This floor closes the small water tank of a mopping robot and carries the tank's mounts and connections. In the robot's axes, in mm from its centre, the ABS tank's outline is a band stretched round circles of 4 mm radius at (-16, -101), (-110, -101), (-110, -105), (-89, -125) and (-16, -125); its walls are 1.5 mm thick. The tank is joined to the floor for good and must stay tight at 0.1 bar, where a relief valve opens. That valve needs a 4 mm hole at (-92, -116), and two knurled 3.2 mm hose barbs sit at (-70, -109.5) and (-24, -122.5). Two chassis posts for 2.9 mm screws stand at (-38, -92.5) and (-77, -134.5), with their tops level with the floor's underside. Yearly number: 30,000.

A permanent, tight joint to an ABS tank is simplest as a weld, and that asks for ABS here too. The floor is injection moulded.

It is a flat plate 1.6 mm thick with the tank's outline. At 0.1 bar the water pushes on about 2,600 mm² with 0.01 x 2,600 = 26 N, which the weld all round has to hold; this needs a leak test.

A rim 1.2 mm high stands just inside the tank's walls, with 0.1 mm of play. It centres the tank for welding and keeps melted plastic from running inward.

A pointed ridge 0.4 mm high and 0.8 mm wide at its foot runs all round under the middle of the tank's 1.5 mm walls. The walls' ends are flat, and on a flat face an ultrasonic weld would have nothing to melt first and couldn't be relied on to stay tight at 0.1 bar. Until the ridge melts, it holds the tank 0.4 mm up, where the rim still reaches 1.2 - 0.4 = 0.8 mm into it and keeps it centred.

Two ears, 7.4 mm wide, reach out to the chassis posts and take the screws, so the tank itself needs no fixings. The barbs' holes are 3.15 mm, which grips their knurls. Holes and ears all lie in the plate, so the mould opens straight, without slides.

CAD program (build123d, mm):

```python
"""Tank floor."""

import math
from build123d import *

DRAFT = 0.6  # degrees
SCREW, SMALL = 2.9, 2.2  # thread-forming screws
CLEAR = {SCREW: 3.2, SMALL: 2.5}
TANK_CORNERS = [(-16, -101), (-110, -101), (-110, -105), (-89, -125), (-16, -125)]
TANK_Z = 46.5
TANK_EARS = [(-38, -92.5), (-77, -134.5)]
TANK_OUT = (-70, -109.5)
TANK_IN = (-24, -122.5)
TANK_FLOOR_T = 1.6
SPIGOT_D = 3.2
RELIEF_AT = (-92, -116)
RELIEF_D = 4


def dot(at, d):
    return [(at[0], at[1], d / 2)]


def bar(a, b, width):
    return dot(a, width) + dot(b, width)


def grown(circles, by):
    return [(x, y, r + by) for x, y, r in circles]


def outline(circles):
    """The arcs and common tangents round the circles."""
    angle = 0.01
    here = max(circles, key=lambda c: c[0] * math.cos(angle) + c[1] * math.sin(angle) + c[2])
    tangents = []
    while True:
        turns = [(round((math.atan2(c[1] - here[1], c[0] - here[0]) - math.acos((here[2] - c[2]) / d) - angle) % math.tau, 9), -d, c)
                 for c in circles if (d := math.dist(c[:2], here[:2])) > abs(here[2] - c[2]) + 1e-9]
        if not turns:
            return Wire.make_circle(here[2], Plane((here[0], here[1], 0)))
        turn, _, following = min(turns)
        if (angle := angle + turn) > math.tau + 0.01:
            break
        tangents.append((here, following, angle))
        here = following
    on = lambda c, a: (c[0] + c[2] * math.cos(a), c[1] + c[2] * math.sin(a))
    edges = []
    for (first, second, a), (_, _, b) in zip(tangents, tangents[1:] + tangents[:1]):
        edges += [Edge.make_line(on(first, a), on(second, a)), Edge.make_three_point_arc(on(second, a), on(second, a + (b - a) % math.tau / 2), on(second, b))]
    return Wire(edges)


def prism(circles, z0, z1, draft=DRAFT, on=Plane.XY):
    """The outline extruded from z0 to z1, narrowing by the draft (a negative one widens it)."""
    less = abs(z1 - z0) * math.tan(math.radians(draft))
    start = outline(circles).moved(Pos(0, 0, z0))
    if not draft:
        return on.location * Solid.extrude(Face(start), (0, 0, z1 - z0))
    if len(circles) == 1:
        (x, y, r), = circles
        return on.location * Solid.make_cone(r, r - less, abs(z1 - z0), Plane((x, y, z0), x_dir=(1, 0, 0), z_dir=(0, 0, z1 - z0)))
    return on.location * Solid.make_loft([start, outline(grown(circles, -less)).moved(Pos(0, 0, z1))], ruled=True)


def rod(at, d, z0, z1, on=Plane.XY):
    return prism(dot(at, d), z0, z1, 0, on)


def cut(*solids):
    add(list(solids), mode=Mode.SUBTRACT)


def tank_outline(more=0):
    return [(x, y, 4 + more) for x, y in TANK_CORNERS]


top = TANK_Z + TANK_FLOOR_T
with BuildPart() as floor:
    add([prism(tank_outline(), TANK_Z, top, 0)] + [prism(bar(at, (at[0], -113), 7.4), TANK_Z, top, 0) for at in TANK_EARS])
    add([prism(tank_outline(-1.6), top, top + 1.2, 2) - prism(tank_outline(-2.8), top, top + 1.2, -2)])
    add([prism(tank_outline(-0.35), top, top + 0.4, 42) - prism(tank_outline(-1.15), top, top + 0.4, -42)])  # the ridge that melts in the weld; its tip is 0.08 wide
    cut(*[rod(at, SPIGOT_D - 0.05, TANK_Z, top) for at in (TANK_OUT, TANK_IN)], rod(RELIEF_AT, RELIEF_D, TANK_Z, top), *[rod(at, CLEAR[SCREW], TANK_Z, top) for at in TANK_EARS])

result = floor.part
```
